Two small servo motors in a robot's forearm each drive a toothed belt, and each needs a mount that lets the belt be tensioned by hand; that makes 900 mounts a year. Taking the motor's axis as the datum, the motor has a 30 mm pilot 2.5 mm high and four M4 threads on a 46 mm circle at 45°, while the arm offers four M4 threads at ±30 mm along its length and ±8 mm across it, at one of the two places in a pocket of 84 × 42 mm with 5.5 mm corners. At the other place a screw boss of the cover, 22.5 mm across, stands beside the plate: its centre is 48.4 mm from the motor's axis along the arm, on the side away from the driven pulley, and 22.5 mm across it. The motor's peak torque of 0.96 N m on a 17 mm pulley pulls the belt with about 110 N, to which its preload is added, and the place is dry and covered.

All features lie in one plane, so this is a laser-cut blank of DC01, zinc-plated, with no bends.

- At 3 mm the plate is just thicker than the 2.5 mm pilot, which therefore doesn't stand proud.
- The pilot's hole is 30.3 mm. Friction under the motor screws takes the belt's pull; should the motor slip, its pilot bears before the screws do.
- Four slots, 4.5 mm wide, let the plate slide ±2 mm. The plate is 76 mm long, so about 2 mm remains to the end of the 84 mm pocket.
- It is 41 mm wide, so the 7 mm heads of the motor screws still sit fully on it, with 0.5 mm left to the pocket on each side.
- The corners are cut off to clear the pocket's radii and, at the other place, the cover's screw boss. A square corner would run into the boss; the cut one stays over 1.5 mm away with the plate slid fully toward it.
- 3.75 mm of metal remains outside each slot. The washers bridge the slot and spread the clamping force.

The model, in build123d:

```python
"""Wrist motor plate."""

import math
from collections import namedtuple
from build123d import *

Motor = namedtuple("Motor", "square corner body cap_d length pilot pilot_h pcd screw flange shaft reach key socket")
MOTOR_40 = Motor(40, 54, 78, 38, 100, 30, 2.5, 46, 4, 6, 8, 23, 0, 0)
LOUVRE_LONG = 52
LOUVRE_WIDE = 8
LOUVRE_HIGH = 4
MOTOR_PLATE, PLATE_SLOTS = (76, 41, 3), (60, 16)
WAYS = {"+X": (1, 0, 0), "-X": (-1, 0, 0), "+Y": (0, 1, 0), "-Y": (0, -1, 0), "+Z": (0, 0, 1), "-Z": (0, 0, -1)}
MIDDLE = [(0, 0)]


def spot(way, level, u=0, v=0):
    """The point at level along an axis; u and v are the other two of x, y, z."""
    return {"X": (level, u, v), "Y": (u, level, v), "Z": (u, v, level)}[way[-1]]


def seat(way, level, u=0, v=0, turn=0):
    """A frame at that point, with its z toward way and its x along u."""
    return Location(Plane(spot(way, level, u, v), spot(way, 0, 1, 0), WAYS[way])) * Rot(0, 0, turn)


def polar(r, angle, at=(0, 0)):
    return (at[0] + r * math.cos(math.radians(angle)), at[1] + r * math.sin(math.radians(angle)))


def ring(pcd, count, start=0, at=(0, 0)):
    return [polar(pcd / 2, start + 360 * k / count, at) for k in range(count)]


def grid(wide, high, at=(0, 0)):
    return [(at[0] + a * wide / 2, at[1] + b * high / 2) for a, b in ((-1, -1), (1, -1), (1, 1), (-1, 1))]


def cornered(*corners):
    """The outline of a polygon whose corners (u, v, r) are rounded."""
    circles = []
    for k, (u, v, r) in enumerate(corners):
        here = Vector(u, v)
        a, b = ((Vector(*corners[j][:2]) - here).normalized() for j in (k - 1, (k + 1) % len(corners)))
        centre = here + (a + b) * (r / abs(a.cross(b).Z))
        circles.append((centre.X, centre.Y, r if a.cross(b).Z < 0 else -r))
    return circles


def tangents(circles):
    """For each circle, the angles at which the outline meets it and leaves it."""
    leave = [math.degrees(math.atan2(b[1] - a[1], b[0] - a[0]) - math.acos((a[2] - b[2]) / math.dist(a[:2], b[:2]))) for a, b in zip(circles, circles[1:] + circles[:1])]
    return [(a, a + (b - a) % 360 - 360 * (c[2] < 0)) for c, a, b in zip(circles, leave[-1:] + leave, leave)]


def outline(circles, axis="Z", level=0, inset=0):
    if len(circles) == 1:
        return Wire.make_circle(circles[0][2] - inset, Plane(seat("+" + axis, level, *circles[0][:2])))
    arcs = [[spot(axis, level, *polar(c[2] - inset, t, c)) for t in (a, (a + b) / 2, b)] for c, (a, b) in zip(circles, tangents(circles))]
    edges = []
    for c, arc, following in zip(circles, arcs, arcs[1:] + arcs[:1]):
        edges += [Edge.make_three_point_arc(*arc)] if c[2] else []
        edges.append(Edge.make_line(arc[2], following[0]))
    return Wire(edges)


Panel = namedtuple("Panel", "shape holes taps flanges louvres", defaults=[(), (), (), ()])
Sheet = namedtuple("Sheet", "t r panel")


def rounds(points, d):
    return [[(*p, d / 2)] for p in points]


def edge_frame(flange):
    return Pos(*flange.a) * Rot(0, 0, math.degrees(math.atan2(flange.b[1] - flange.a[1], flange.b[0] - flange.a[0])))


def bend_height(sheet, flange):
    return sheet.t + sheet.r if flange.angle > 0 else -sheet.r


def panels(sheet, panel=None, at=Location()):
    """Each panel with its place in the folded piece."""
    panel = panel or sheet.panel
    yield panel, at
    for flange in panel.flanges:
        h = bend_height(sheet, flange)
        yield from panels(sheet, flange.panel, at * edge_frame(flange) * Pos(0, 0, h) * Rot(flange.angle, 0, 0) * Pos(0, 0, -h))


def louvre_hood(z):
    """The room under a louvre that opens toward +y."""
    a, b, h = LOUVRE_LONG / 2, LOUVRE_WIDE / 2, LOUVRE_HIGH
    p = [(-a, -b, z), (a, -b, z), (a, b, z), (-a, b, z), (a - h, b, z + h), (h - a, b, z + h)]
    return Solid(Shell([Face(Wire.make_polygon([p[k] for k in side])) for side in ((3, 2, 1, 0), (0, 1, 4, 5), (1, 2, 4), (2, 3, 5, 4), (3, 0, 5))]))


def fold(sheet):
    """Adds the panels, bends, holes and louvres to the part that is being built."""
    for panel, at in panels(sheet):
        holes = [outline(hole) for hole in panel.holes] + [outline([(u, v, m / 2)]) for u, v, m in panel.taps]
        extrude(at * Face(outline(panel.shape), holes), sheet.t, dir=Plane(at).z_dir)
        for flange in panel.flanges:
            edge, long = Plane(at * edge_frame(flange)), math.dist(flange.a, flange.b)
            side = Face(Wire.make_polygon([edge.from_local_coords(p) for p in ((0, 0, 0), (long, 0, 0), (long, 0, sheet.t), (0, 0, sheet.t))]))
            revolve(side, Axis(edge.from_local_coords((0, 0, bend_height(sheet, flange))), edge.x_dir * flange.angle), abs(flange.angle))
        if panel.louvres:
            with Locations(*[at * Pos(*p) for p in panel.louvres]):
                add(louvre_hood(sheet.t))
                add(louvre_hood(0), mode=Mode.SUBTRACT)


def mirrored(*half):
    """Corners of the right half, from the bottom up, and their mirror image."""
    return cornered(*half, *[(-u, v, r) for u, v, r in half[::-1]])


def slot(at, travel, d, angle=0):
    return [(*polar(side * travel / 2, angle, at), d / 2) for side in (-1, 1)]


WRIST_MOTOR_PLATE = Sheet(MOTOR_PLATE[2], 3, Panel(  # the slots tension the belt
    mirrored((22, -MOTOR_PLATE[1] / 2, 3), (MOTOR_PLATE[0] / 2, -13, 3), (MOTOR_PLATE[0] / 2, 13, 3), (22, MOTOR_PLATE[1] / 2, 3)),
    rounds(MIDDLE, MOTOR_40.pilot + 0.3) + rounds(ring(MOTOR_40.pcd, 4, 45), 4.5) + [slot(p, 4, 4.5) for p in grid(*PLATE_SLOTS)]))

with BuildPart() as plate:
    fold(WRIST_MOTOR_PLATE)

result = plate.part
```
